The user of a cable stripper turns its crank by this part, which stays still in the hand while the crank goes round.

- It turns on a fixed steel spindle, 11.7 mm in diameter. All lengths start at the washer at the spindle's foot, which is 16 mm across.
- At 55.6 mm the spindle has a flange, 15 mm in diameter and 3 mm thick, which keeps this part on.
- Beyond the flange comes a screw head, 13 mm in diameter, ending at 66.6 mm. A hexagon key reaches it from the outer end. The hand must not touch it.
- Normal force is up to 50 N; a jam may bring 200 N.
- About 60 turns a minute, without regular oiling.
- The hand should not slide off outwards.
- Dry sheds, dust and copper chips. Yearly need: 4,000.

A smooth shape for the palm is wanted 4,000 times a year, so the grip is pressed from phenolic (bakelite) in a mould, which leaves no outside to machine.

It narrows from 22 mm at the outer end to 20.5 mm, then curves in to 16.5 mm at the washer. The thick end keeps the hand from sliding off. The outer rim is rounded to 2 mm. From there the outside only narrows towards the crank, so the mould parts at the rim and needs no slides.

The bore is moulded on a tapered pin and then drilled to 12 mm, so that it runs true with 0.3 mm of play. It is 55 mm long, which leaves 0.6 mm of end play under the flange. Even 200 N gives only 200 / (12 x 55) = 0.3 MPa on average.

A recess from 16 mm at its floor to 16.7 mm at its mouth takes flange and screw head. With a length of 75.5 mm, the head lies about 9 mm below the end, away from the palm.

CAD program (CadQuery, mm):

```python
"""Grip."""

import math
import cadquery as cq

GRIP_L, GRIP_D, GRIP_R = 75.5, 22, 2
GRIP_NECK_D, GRIP_WAIST_D, GRIP_WAIST = 16.5, 20.5, 33.5
GRIP_BORE = 12
GRIP_SINK_D = 16
GRIP_SINK = 20.5
KNOB_DRAFT = 1

sink = GRIP_L - GRIP_SINK
lean = GRIP_SINK * math.tan(math.radians(KNOB_DRAFT))

grip = (
    cq.Workplane("XZ")
    .moveTo(GRIP_NECK_D / 2, 0)
    .lineTo(GRIP_BORE / 2, 0)
    .lineTo(GRIP_BORE / 2, sink)
    .lineTo(GRIP_SINK_D / 2, sink)
    .lineTo(GRIP_SINK_D / 2 + lean, GRIP_L)
    .lineTo(GRIP_D / 2, GRIP_L)
    .lineTo(GRIP_WAIST_D / 2, GRIP_WAIST)
    .tangentArcPoint((GRIP_NECK_D / 2, 0), relative=False)
    .close()
    .revolve(360, (0, 0), (0, 1))
    .faces(">Z")
    .edges(cq.selectors.RadiusNthSelector(-1))
    .fillet(GRIP_R)
)

result = grip
```
